- The cylinder of an air counterbalance that hangs inside a hollow ram and moves with it over a fixed piston.
- Datum: the barrel's upper end, depth downward (mm).
- Upper end: closed by a gland with a spigot 19.94 across and 12 long, under a shoulder 25 across.
- Piston: 19.7 across, with a lip seal for a 20 mm bore that measures 20.4 when free. It enters through the upper end.
- Stroke: the piston's lower face travels from 47 to 667 deep, at up to 250 mm/s.
- Air: up to 5 bar above the piston; the lower end is open.
- Room: 40 across, beside a cable.
- Dry indoor air, little lubrication. 300 a year.

The seal needs a smooth, straight bore for its whole 620 mm stroke. Boring one to that depth would be slow, so the part is cut from cylinder tube, which is sold honed to H7: 20 mm bore and 25 mm outside, in stainless 304 that can't rust under the seal.

Pressure hardly loads it: 0.5 MPa × 10 / 2.5 gives 2 MPa in the wall. The 2.5 mm wall also leaves the gland's shoulder a seat 1.5 mm wide outside the countersink, and 25 mm fits easily in the room.

A length of 690 mm leaves 23 mm below the piston at the end of its stroke. The upper mouth is countersunk from 22 to 20 mm over 1 mm of depth, so the 20.4 mm lip is squeezed in gradually instead of being cut on a sawn edge.

CAD program (build123d, mm):

```python
"""Barrel."""

from build123d import *

BORE_D = 20
BARREL_D = 25
BARREL_L = 690
ADD = Mode.ADD


def outline(points):
    """A face through corners (a, b), or (a, b, radius) where one is rounded."""
    with BuildSketch() as sketch:
        with BuildLine():
            Polyline(*(p[:2] for p in points), close=True)
        make_face()
        for p in points:
            if len(p) > 2:
                fillet(sketch.vertices().sort_by_distance((*p[:2], 0))[0], p[2])
    return sketch.face()


def turned(points, mode=ADD):
    """A profile in (radius, z), revolved about z."""
    revolve(outline(points).moved(Location(Plane.XZ)), Axis.Z, mode=mode)


BARREL_LEAD = 1

bore, outside = BORE_D / 2, BARREL_D / 2  # cylinder tube is sold honed, to H7
with BuildPart() as barrel:
    turned([(bore, -BARREL_L), (outside, -BARREL_L), (outside, 0), (bore + BARREL_LEAD, 0), (bore, -BARREL_LEAD)])

result = barrel.part
```
